- Turns the output of a gearbox into the push and pull that swings a robotic fish's tail.
- Datum: upright shaft axis, at the link's mid-height.
- Shaft: 19 mm, with a 6 x 6 x 20 mm key centred on the datum.
- Link: 16 mm thick and 18 mm wide at its eye, on an 8 mm pin 40 mm from the axis.
- Two rubber-sleeved stop pins, 14 mm outside, stand 33 mm from the axis, fore and aft. They must stop the swing at 46 degrees each way.
- Room: gearbox boss 14 mm below the datum, plate 21 mm above.
- Torque 35 N m, reversing about once a second without play. The link then carries up to 1.24 kN.
- Wet with sea water; 5 a year.

Reversing torque would soon hammer a plain keyed joint loose, so the crank is keyed and also clamped. It is milled from 6061, 26 mm high, then slit 1.5 mm wide, broached and hard anodised.

Two M5 screws cross the slit 17 mm from the axis and close the bore on the shaft. If the clamp slipped, the key alone would see 35 / 0.0095 = 3.7 kN on 2.5 x 14 mm, or 105 MPa.

The link sits in a 17 mm fork between two cheeks of 4.5 mm, so its pin is held at both ends. At the fork's root the cheeks bend at 875 x 22 / 486 = 40 MPa.

The metal for the clamp does a second job. It is a fan of 37 mm radius opposite the lever, and its flanks lie 31.8 degrees each side of centre, so they meet the sleeves at 46 degrees.

The part in CadQuery (millimetres):

```python
"""Crank."""

import math
import cadquery as cq

SIDES = (-1, 1)
CLEAR = {3: 3.4, 4: 4.5, 5: 5.5, 6: 6.6}
TAIL_STOP = 46
MAIN_SEAL = (19, 35, 7)
KEYWAY_DEPTH = {3: 1.4, 4: 1.8, 6: 2.8}
KEY_WIDTH = 6  # DIN 6885 A
LEVER, LEVER_R, ARM_H, CHEEK_GAP, CRANK_R, LINK_PIN = 40, 9, 26, 17, 17, 8
LUG_R, CRANK_SLIT, CLAMP_SCREWS, CLAMP_SEAT = 37, 1.5, [(-17, s * 6.5) for s in SIDES], (9, 10)  # the crank's lug clamps the shaft and meets the buffers; x and diameter of the screws' seats
STOP_PIN_X = 33
STOP_SLEEVE = (14, 40)


def keyway_top(shaft, width):
    """How far a hub's keyway reaches from the axis."""
    return shaft / 2 + KEYWAY_DEPTH[width]


def upright_edges(body, r, side):
    """The upright edges at that radius, on the lever's side (1) or the fan's (-1)."""
    return body.edges("|Z").filter(
        lambda e: side * e.Center().y > 1 and abs(math.hypot(e.Center().x, e.Center().y) - r) < 0.01
    )


(seat, seat_d), bore = CLAMP_SEAT, MAIN_SEAL[0]

# The lever, and opposite it a fan whose flanks meet the buffers.
flank = math.radians(90 - TAIL_STOP) - math.asin(STOP_SLEEVE[0] / 2 / STOP_PIN_X)
fan_x, fan_y = LUG_R * math.sin(flank), -LUG_R * math.cos(flank)
lever = (
    cq.Workplane("XY")
    .center(0, LEVER / 2)
    .slot2D(LEVER + 2 * LEVER_R, 2 * LEVER_R, 90)
    .extrude(ARM_H / 2, both=True)
)
fan = (
    cq.Workplane("XY")
    .lineTo(fan_x, fan_y)
    .threePointArc((0, -LUG_R), (-fan_x, fan_y))
    .close()
    .extrude(ARM_H / 2, both=True)
)
crank = cq.Workplane("XY").circle(CRANK_R).extrude(ARM_H / 2, both=True).union(lever)
crank = upright_edges(crank, CRANK_R, 1).fillet(7).union(fan)
for r, radius in ((CRANK_R, 5.5), (LUG_R, 3)):
    crank = upright_edges(crank, r, -1).fillet(radius)

# fork, shaft bore and link pin
fork = cq.Workplane("XY", origin=(0, CRANK_R + 1 + LEVER, 0)).box(3 * CRANK_R, 2 * LEVER, CHEEK_GAP)
crank = (
    crank.cut(fork)
    .faces(">Z")
    .workplane(origin=(0, 0, 0))
    .cskHole(bore, bore + 1, 90)
    .faces(">Z")
    .workplane(origin=(0, LEVER, 0))
    .cskHole(LINK_PIN, LINK_PIN + 1, 90)
)

# keyway and clamping slit
key_top = keyway_top(bore, KEY_WIDTH)
keyway = cq.Workplane("XY", origin=(0, key_top / 2, 0)).box(KEY_WIDTH, key_top, ARM_H)
slit = cq.Workplane("XY", origin=(0, -(LUG_R + 1) / 2, 0)).box(CRANK_SLIT, LUG_R + 1, ARM_H)
crank = crank.cut(keyway).cut(slit)

# clamp screws: seats, clearance holes and threads
for x, d, depth in ((seat, seat_d, CRANK_R), (0, CLEAR[5], CRANK_R), (0, 5, -CRANK_R)):
    crank = crank.cut(
        cq.Workplane("YZ", origin=(x, 0, 0)).pushPoints(CLAMP_SCREWS).circle(d / 2).extrude(depth)
    )

result = crank
```
